This long member carries one side's drive in a 54 kg six-wheeled robot; the same piece, turned round, must serve the other side. Datum: floor below the centre axle, x along, z up. A 31.1 mm bearing flange enters it at z = 76. The gearbox behind it spans z = 36 to 154, with M5 at (±48, 139) and (±36, 46). End axles are 9.525 mm bolts at (±295, 79); M5 spacers to a parallel rail stand at (±78, 132) and (±222, 132). Leg guides at x = 114 and -173 have M5 at ±22, ±27.5 round z = 72.5, and a 12 mm plunger at z = 130. A floor plate lies under z = 28, a deck on z = 154, both fastened 15 mm outboard at 79 mm pitch, 4.8 mm below and M5 above; M5 also joins end rails at x = ±395, whose webs are 814 apart with 3 mm inside corners. Wheels start 32 mm outboard. Hits reach 5 g. Four a year.

Gearbox, axles and leg guides want a tall flat face, while floor and deck want ledges. A folded channel gives both from one sheet. Its web runs from z = 28 to 154 and backs the gearbox, all but its top 6 mm, which stand over the bend; its flanges are 24 mm deep and end 8 mm short of the wheels.

The sheet is 3 mm 5052-H32, which folds to a 3 mm inside radius. The laser cuts every hole before the brake. Strength isn't critical: half the robot's weight between the end axles gives 265 × 590 / 4 / 11,700 = 3.3 MPa through the middle holes, and 17 at 5 g.

The leg guides stand unevenly, so their holes and the plungers' are cut at both ±114 and ±173. The rail then fits either side when turned round. A 31.4 mm hole clears the bearing flange. The length of 808 mm stops short of the end rails' bends. Four 32 mm holes complete the web.

CAD program (build123d, mm):

```python
"""Inner rail. Its y is the height above the floor, the brief's z; its z points outboard from the web's inboard face."""

from build123d import *

SHEET = 3
BEND_R = 3
SEAT = 28.575
BEARING_FLANGE_D = 31.1
RIVET_HOLE = 4.9
CLEAR = {3: 3.4, 4: 4.5, 5: 5.5, 6: 6.6, 8: 8.4}
FRAME_L, FRAME_W, FLANGE, FLANGE_HOLE = 820, 686, 24, 15
RAIL_LOW, RAIL_TOP = 28, 154
RAIL_L = FRAME_L - 2 * (SHEET + BEND_R)
INNER_Y, OUTER_Y = 250, FRAME_W / 2
RAIL_PITCH = 79
CORNER_X = FRAME_L / 2 - FLANGE_HOLE
FLANGE_XS = [k * RAIL_PITCH for k in range(-5, 6)]
FLANGE_YS = (INNER_Y + FLANGE_HOLE, OUTER_Y - FLANGE_HOLE)
GAP_Y = 180  # the front rails leave the middle open, so far to each side
FRONT_L = OUTER_Y - GAP_Y
STANDOFFS = [(x, 132) for x in (-222, -78, 78, 222)]
RAIL_WINDOWS, RAIL_WINDOW_D = [(x, 62) for x in (-240, 240)] + [(x, 122) for x in (-352, 352)], 32
PAN_Z = RAIL_LOW - SHEET
REAR_RIVET_YS = (-170, -60, 60, 170)
WHEEL_D = 152
WHEEL_X = 295
WHEEL_DROP = 3
AXLE_Z, END_AXLE_Z = WHEEL_D / 2, WHEEL_D / 2 + WHEEL_DROP
CASE_BOLTS = [(-48, 63), (48, 63), (-36, -30), (36, -30)]
LEG_XS = {"Front": 114, "Rear": -173}
GUIDE_Z = 72.5
GUIDE_BOLTS = [(u, v) for u in (-22, 22) for v in (-27.5, 27.5)]
PLUNGER_D = 12
PLUNGER_Z = 130  # the knobs stand between the side rails, where a hand reaches them from above
BUMPER_Z = 86
BOARD_T = 18
ROLL_D = 63.5
CLOTH = 0.5
BUMPER_DEEP = BOARD_T + ROLL_D + CLOTH
BUMPERS = {  # length, which ends are closed and rounded, studs, staples
    "Side": (FRAME_L + 2 * BUMPER_DEEP, (-1, 1), (-375, -145, 145, 375), (-440, -220, 0, 220, 440)),
    "Rear": (FRAME_W, (), (-297, -120, 120, 297), (-310, -105, 105, 310)),
    "Front": (FRONT_L, (-1,), (-45, 40), (-40, 60)),
}
REAR_POSTS, UPPER_POSTS, FRONT_POSTS = ([(x, s * y) for s in (1, -1)] for x, y in ((-CORNER_X, 235), (-147, 204), (-75, 210)))
HANGING = (Align.CENTER, Align.CENTER, Align.MAX)


def moved(spots, by):
    return [(x + by[0], y + by[1]) for x, y in spots]


def bore(plane, spots, d, depth):
    """Holes that go down from a plane into the open part."""
    if spots:
        with Locations(*[plane.location * Pos(*spot) for spot in spots]):
            Cylinder(d / 2, depth, align=HANGING, mode=Mode.SUBTRACT)


def top(z):
    return Plane.XY.offset(z)


def channel(length, low, high, web_holes, low_holes, high_holes):
    """A folded rail along x: its web lies on z = 0 from y = low to high, and both flanges rise. Holes: {diameter: [spot, ...]}, on a flange (x, z)."""
    with BuildPart() as rail:
        with BuildSketch(Plane.YZ):
            with Locations(((low + high) / 2, FLANGE)):
                RectangleRounded(high - low, 2 * FLANGE, SHEET + BEND_R)
                RectangleRounded(high - low - 2 * SHEET, 2 * (FLANGE - SHEET), BEND_R, mode=Mode.SUBTRACT)
                Rectangle(2 * high, 2 * FLANGE, align=(Align.CENTER, Align.MIN), mode=Mode.SUBTRACT)
        extrude(amount=length / 2, both=True)
        for plane, holes in ((top(SHEET), web_holes), (Plane.XZ.offset(-low), low_holes), (Plane.XZ.offset(SHEET - high), high_holes)):
            for d, spots in holes.items():
                bore(plane, spots, d, SHEET)
    return rail.part


AXLES = [(s * WHEEL_X, END_AXLE_Z) for s in (1, -1)]
AXLE_HOLE = 9.7


def rail_holes(kind):
    """Web, low flange and high flange of each folded rail. The side rails serve left and right."""
    corners = [(y, FLANGE_HOLE) for y in FLANGE_YS]
    studs = lambda name: [(x, BUMPER_Z) for x in BUMPERS[name][2]]
    row = [(x, FLANGE_HOLE) for x in FLANGE_XS]
    if kind == "Inner":
        legs = [s * x for x in LEG_XS.values() for s in (1, -1)]
        bolts = STANDOFFS + moved(CASE_BOLTS, (0, AXLE_Z)) + [spot for x in legs for spot in moved(GUIDE_BOLTS, (x, GUIDE_Z))]
        web = {CLEAR[5]: bolts, AXLE_HOLE: AXLES, BEARING_FLANGE_D + 0.3: [(0, AXLE_Z)], RAIL_WINDOW_D: RAIL_WINDOWS, PLUNGER_D + 0.3: [(x, PLUNGER_Z) for x in legs]}
        return web, {CLEAR[5]: [row[0], row[-1]], RIVET_HOLE: row[1:-1]}, {CLEAR[5]: row}
    if kind == "Outer":
        return {CLEAR[5]: STANDOFFS, AXLE_HOLE: AXLES, CLEAR[6]: studs("Side"), SEAT: [(0, AXLE_Z)], RAIL_WINDOW_D: RAIL_WINDOWS}, {CLEAR[5]: row}, {CLEAR[5]: row}
    if kind == "Rear":
        both, posts = corners + [(-y, z) for y, z in corners], [(y, x + FRAME_L / 2) for x, y in REAR_POSTS]  # the driver reaches the posts' screws through the low flange
        return {CLEAR[6]: studs("Rear")}, {CLEAR[5]: both, RIVET_HOLE: [(y, FLANGE_HOLE) for y in REAR_RIVET_YS], 6: posts}, {CLEAR[5]: both + posts}
    near = moved(corners, (-GAP_Y - FRONT_L / 2, 0))  # the front rail is turned over for the other side, so it has its studs' holes twice
    return {CLEAR[6]: studs("Front") + [(x, RAIL_LOW + RAIL_TOP - z) for x, z in studs("Front")]}, {CLEAR[5]: near}, {CLEAR[5]: near}


RAILS = {  # length, low and high face
    "Inner": (RAIL_L, RAIL_LOW, RAIL_TOP),
    "Outer": (RAIL_L, RAIL_LOW, RAIL_TOP),
    "Rear": (FRAME_W, PAN_Z - SHEET, RAIL_TOP + SHEET),
    "Front": (FRONT_L, RAIL_LOW - SHEET, RAIL_TOP + SHEET),
}

result = channel(*RAILS['Inner'], *rail_holes('Inner'))
```
